Four of these tubes carry a drone's side frames from its centre, 800 a year, outdoors from −10 to 45 °C. Measured along the axis from the root, a clamp with a 33.1 mm bore grips the first 30 mm and is drilled 2.5 mm crosswise at 20 mm. On one tube of the four, an antenna holder with a 33.3 mm bore is glued on from 31 to 39 mm. A socket with a 21.3 mm bore and a 24 mm outside begins at 193 mm, with a 2 mm ring before its mouth, and the rail's flat face crosses the axis at 236 mm, tilted 35° from square. A bundle of wires 7.4 mm thick runs through. A hard landing bends the tube by 24 N m at the clamp's outer end, falling to 6 N m at the socket.

The bending moment falls fourfold from clamp to socket, so the tube tapers: 33 mm for the first 40 mm, then down to 24 mm at a shoulder at 191 mm. Beyond it a 21 mm spigot with a 1 mm wall enters the socket. It ends at 225 mm, because the tilted rail needs 10.5 × tan 35° = 7 mm of room before its face.

With a 0.8 mm wall the section modulus at the clamp is 636 mm³, and 24 N m gives 38 MPa. That is low for 6061-T6; the wall is kept for stiffness and against dents.

The outside is turned first, while the tube is still thick. The inside is then hollowed from the root. A boring bar follows the taper to 131 mm; beyond its reach, drills from 25 down to 22 mm make steps, and the wall is a little thicker there. The bore narrows only outward, so every tool enters from one end. Its least width, 19 mm, passes the wires easily.

CAD program (CadQuery, mm):

```python
"""Arm."""

import math
import cadquery as cq

RIVET_HOLE = 2.5
ARM_ROOT = 236
ARM_RING = 43
RING_L = 2
SOCKET_FLOOR = 11
ARM_D, ARM_TIP_D, ARM_SHANK, ARM_WALL = 33, 24, 40, 0.8
SPIGOT_D, SPIGOT_WALL, ARM_DRILLS = 21, 1, (26, 25, 24, 23, 22)
ARM_RIVET_Z = 20


def turned(profile):
    """A solid of revolution about z from its (radius, z) corners."""
    return cq.Workplane("XZ").polyline(profile).close().revolve(360, (0, 0, 0), (0, 1, 0))


def arm_steps():
    """Size and depth of each drill that hollows the arm where no boring bar reaches."""
    shoulder = ARM_ROOT - ARM_RING - RING_L
    taper = (ARM_D - ARM_TIP_D) / (shoulder - ARM_SHANK)
    return [(size, min(round(ARM_SHANK + (ARM_D - 2 * ARM_WALL - size) / taper), shoulder - 3)) for size in ARM_DRILLS]


def arm_profiles():
    """The arm's outside and its bore, from the root outward."""
    shoulder, tip = ARM_ROOT - ARM_RING - RING_L, ARM_ROOT - SOCKET_FLOOR
    root, small, spigot = ARM_D / 2, ARM_TIP_D / 2, SPIGOT_D / 2
    outside = [(root - 0.3, 0), (root, 0.3), (root, ARM_SHANK), (small, shoulder), (spigot, shoulder), (spigot, tip - 0.3), (spigot - 0.3, tip)]
    steps = [(size / 2, deep) for size, deep in arm_steps()] + [(spigot - SPIGOT_WALL, tip)]
    bore = [(root - ARM_WALL, 0), (root - ARM_WALL, ARM_SHANK)]
    for (r, deep), (after, _) in zip(steps, steps[1:]):
        bore += [(r, deep), (after, deep + (r - after) * math.tan(math.radians(20)))]
    return outside, bore + steps[-1:]


outside, bore = arm_profiles()
tube = turned(outside + bore[::-1])
rivet = cq.Workplane("YZ", origin=(0, 0, ARM_RIVET_Z)).circle(RIVET_HOLE / 2).extrude(ARM_D, both=True)

result = tube.cut(rivet)
```
